- Purpose: the two upright grips by which an operator steers a lifting tool, joined across the top.
- Datum: midway between the grips, on the top face of a steel strip that ties their lower ends.
- Grips: 270 to either side, straight from 4 to 764 high for wound foam tape 3.5 thick. Finished grip about 27 across.
- Top: centre line at 828, held by two standard 20 mm pipe clamps, 30 wide, at 25 to either side.
- Two steel tabs, 26 wide, meet the top run at 184 to either side.
- Load: allow 300 N from one hand, anywhere on a grip.
- Bare ends are not acceptable.
- Needed: 60 a year, painted.

One bent tube makes both grips and the top run without a joint where the hands slide. The clamps and the finished grip both ask for a 20 mm outside.

With 300 N at the middle of an 828 mm grip, taken as freely supported, the moment is 62 N m. A 2 mm wall has a section modulus of 464 mm3, so the stress is 134 MPa, and mild steel S235 is enough.

The bend radius is 55 mm on the centre line. The straight part of each grip then ends at 773, above the tape's 764, and the top run stays straight out to 215, past the tabs at 184. Both bends are alike and lie in one plane, so the tube needs no turning between them. The ends are cut square and welded to the strip, which covers them.

The model, in CadQuery:

```python
"""Handle bow."""

import cadquery as cq

HANDLE_D = 20
HANDLE_WALL = 2
HANDLE_R = 55
HANDLE_Y = 270
HANDLE_TOP = -550
HANDLE_END = -1378

height = HANDLE_TOP - HANDLE_END

path = (
    cq.Workplane("YZ")
    .moveTo(-HANDLE_Y, 0)
    .lineTo(-HANDLE_Y, height - HANDLE_R)
    .tangentArcPoint((-HANDLE_Y + HANDLE_R, height), relative=False)
    .lineTo(HANDLE_Y - HANDLE_R, height)
    .tangentArcPoint((HANDLE_Y, height - HANDLE_R), relative=False)
    .lineTo(HANDLE_Y, 0)
    .wire()
)

bow = (
    cq.Workplane("XY", origin=(0, -HANDLE_Y, 0))
    .circle(HANDLE_D / 2)
    .circle(HANDLE_D / 2 - HANDLE_WALL)
    .sweep(path)
)

result = bow
```
